We need the upright of a small wind turbine's floor stand, 4,000 a year. All heights are from the slab.

- At the foot it passes through two 4 mm steel plates with 60.7 mm holes, undersides at 46 and 110 mm. Four square steel tubes butt against it between them.
- On top sits a steel flange. Its 60.7 mm socket starts at 1,088 mm and stops at 1,095 mm.
- The generator cable comes down through the flange's 50 mm bore, with a plug pair hanging just below. That bore must stay free inside this part.
- The cable leaves to one side at 175 mm, through a round steel socket 24.8 mm across.

In a storm the wind pushes on the rotor with 800 N at 1,250 mm, from any side. The stand lives outdoors, and water that gets inside must run out again without the part touching the slab.

Wind from any side and a cable inside call for a round tube. Standard 60.3 × 2.9 mm pipe in S235 enters the 60.7 mm holes with 0.4 mm of play and welds to the plates, the flange and the cable socket. Such pipe is sold to ±1%, so it may measure 60.9 mm and not enter: order it with an outside diameter of 60.6 mm at most. It is cut, drilled and chamfered, then powder coated with the stand.

Just above the upper plate, bending is 127 MPa (800 N × 1,136 mm / 7,160 mm³). The cable hole is the weakest section, with 186 MPa (800 N × 1,075 mm / 4,630 mm³) against a yield of 235. A 2 mm wall would reach about 255 MPa there. The 25 mm hole goes through one wall only.

The length is 1,055 mm, from the flange's stop down to 40 mm above the slab. The lower end thus stands 6 mm out of the bottom plate, which gives a weld its place, and stays open as a drain. The 54.5 mm bore is wider than the flange's, so the plug pair passes.

The model, in OpenSCAD:

```openscad
// Pole. z = 0 is its lower end, 40 mm above the slab.

$fn = 96;

ARM_Z = 1250;  // above the floor
EDGE = 0.5;
SEAM_Z = ARM_Z - 75.5;
NOSE_UNDER = -44.5;
FOOT_H = 30;
NECK_SPIGOT = 2;
FOOT_Z = SEAM_Z + NOSE_UNDER + NECK_SPIGOT - FOOT_H;
MAST_FLANGE_T = 14;
MAST_SOCKET = 7;
MAST_FLANGE_Z = FOOT_Z - MAST_FLANGE_T;
POLE_D = 60.3;  // DN 50 pipe, EN 10220
POLE_WALL = 2.9;
LEG_Z = 50;
BASE_T = 4;
POLE_Z = LEG_Z - BASE_T - 6;  // open, so that it drains
POLE_L = MAST_FLANGE_Z + MAST_SOCKET - POLE_Z;
CABLE_EXIT_Z = 175;
SOCKET_D = 25;

// pipe with chamfered outer edges
module pipe() {
    r = POLE_D / 2;
    rotate_extrude()
        polygon([
            [r - POLE_WALL, 0],
            [r - EDGE, 0],
            [r, EDGE],
            [r, POLE_L - EDGE],
            [r - EDGE, POLE_L],
            [r - POLE_WALL, POLE_L]
        ]);
}

module pole() {
    difference() {
        pipe();
        // cable exit, through the +y wall only
        translate([0, 0, CABLE_EXIT_Z - POLE_Z])
            rotate([-90, 0, 0])
                cylinder(d = SOCKET_D, h = POLE_D);
    }
}

pole();
```
